This is the top of a vacuum table that holds wooden boards while they are routed. A 12 mm MDF spoilboard, 2,650 x 1,300, lies on it.

Datum: middle of the front edge, at the underside. Sizes are x, y.

- The steel frame below has ribs every 420 along x, and tapped M6 holes at y 70 and 1,220, x −1,070 to 1,030 in steps of 300.
- Vacuum comes up through ten M24 x 1.5 holes in a beam wall 6.35 thick, at y 520, x −1,160 to 1,000 in steps of 240. Hollow screws, head 34 across and 4 high, thread 17 long, join part and beam.
- The workpiece, 2,440 x 1,220, has its front left corner at (−1,296.5, −0.7).
- Two 16 mm stop pins rise at x −1,304.5, y 220 and 640.
- The seal is 8 mm foam cord.
- Load 250 kg, spread. 60 a year.

The plate must spread vacuum under the whole board and stay flat. I rout it from 19.05 mm 6061 tooling plate, which arrives flat and cuts fast.

Grooves 6.35 wide and 6 deep run both ways at 60 pitch. The outermost loop, 2,400 x 1,140, takes the seal cord and lies inside the board's outline on all sides. The 6 mm depth squeezes the 8 mm cord by a quarter.

Every port falls on a groove crossing. Its head sits in a 35 mm recess 11 deep, so its top ends 1 mm below the groove floor and leaves the air free. The frame screws stand clear of the grooves, sunk below the face so that the spoilboard lies flat. Holes of 18 mm let the stop pins through.

Under the grooves 13 mm remain. Between ribs 420 apart, the spread 250 kg bends that by about 0.02 mm.

The part in CadQuery (millimetres):

```python
"""Grid plate. The grooves spread the vacuum; the outermost holds the seal cord. Its screws and ports are set in thread sealant."""

import cadquery as cq


def row(count, pitch, middle=0):
    return [middle + (k - (count - 1) / 2) * pitch for k in range(count)]


def grid(xs, ys):
    return [(x, y) for y in ys for x in xs]


RIB = 9.53
HEAVY = 12.7
FLAT = 19.05
CLEAR = {3: 3.4, 4: 4.5, 5: 5.5, 6: 6.6, 8: 9, 10: 11, 12: 13.5, 16: 17.5, 24: 26}
RECESS = {5: 10, 6: 11, 8: 15, 10: 18}          # counterbores for ISO 4762 heads
VACUUM_Y = 520
TABLE_L = 2650
TABLE_W = 1300
GRID, GROOVE_W, GROOVE_DEEP, GRID_LINES = 60, 6.35, 6, (41, 20)
GRID_MIDDLE = (-80, 610)                        # the sealed field lies under a sheet that is against the stops
RIBS_X = row(7, 420)
RIB_FACE = RIBS_X[-1] + RIB / 2
PLATE_SCREWS = grid(row(8, 5 * GRID, GRID_MIDDLE[0] + GRID), (70, 1220))
PORTS = grid(row(10, 4 * GRID, GRID_MIDDLE[0]), [VACUUM_Y])
PORT_THREAD = 24
PORT_HEAD = 34
PORT_SEAT = 11
SIDE_STOPS_Y = (220, 640)
STOP_BODY = 54
STOP_PIN = 16
STOP_AXIS = HEAVY + STOP_BODY / 2
SIDE_PINS = grid([-RIB_FACE - STOP_AXIS], SIDE_STOPS_Y)

plate = (
    cq.Workplane("XY")
    .box(TABLE_L, TABLE_W, FLAT, centered=(True, False, False))
    .faces(">Z")
    .workplane(origin=(0, 0, FLAT))
    .pushPoints(PLATE_SCREWS)
    .cboreHole(CLEAR[6], RECESS[6], 6 + 0.4)
    .pushPoints(PORTS)
    .cboreHole(PORT_THREAD + 0.5, PORT_HEAD + 1, PORT_SEAT)
    .pushPoints(SIDE_PINS)
    .hole(STOP_PIN + 2)
)

field = cq.Workplane("XY", origin=(*GRID_MIDDLE, FLAT))
columns, rows = (count - 1 for count in GRID_LINES)
border = field.rect(columns * GRID, rows * GRID).offset2D(GROOVE_W / 2).val()
lands = field.rarray(GRID, GRID, columns, rows).rect(GRID - GROOVE_W, GRID - GROOVE_W).vals()
grooves = cq.Solid.extrudeLinear(cq.Face.makeFromWires(border, lands), cq.Vector(0, 0, -GROOVE_DEEP))

result = plate.cut(cq.Workplane(obj=grooves), clean=False)
```
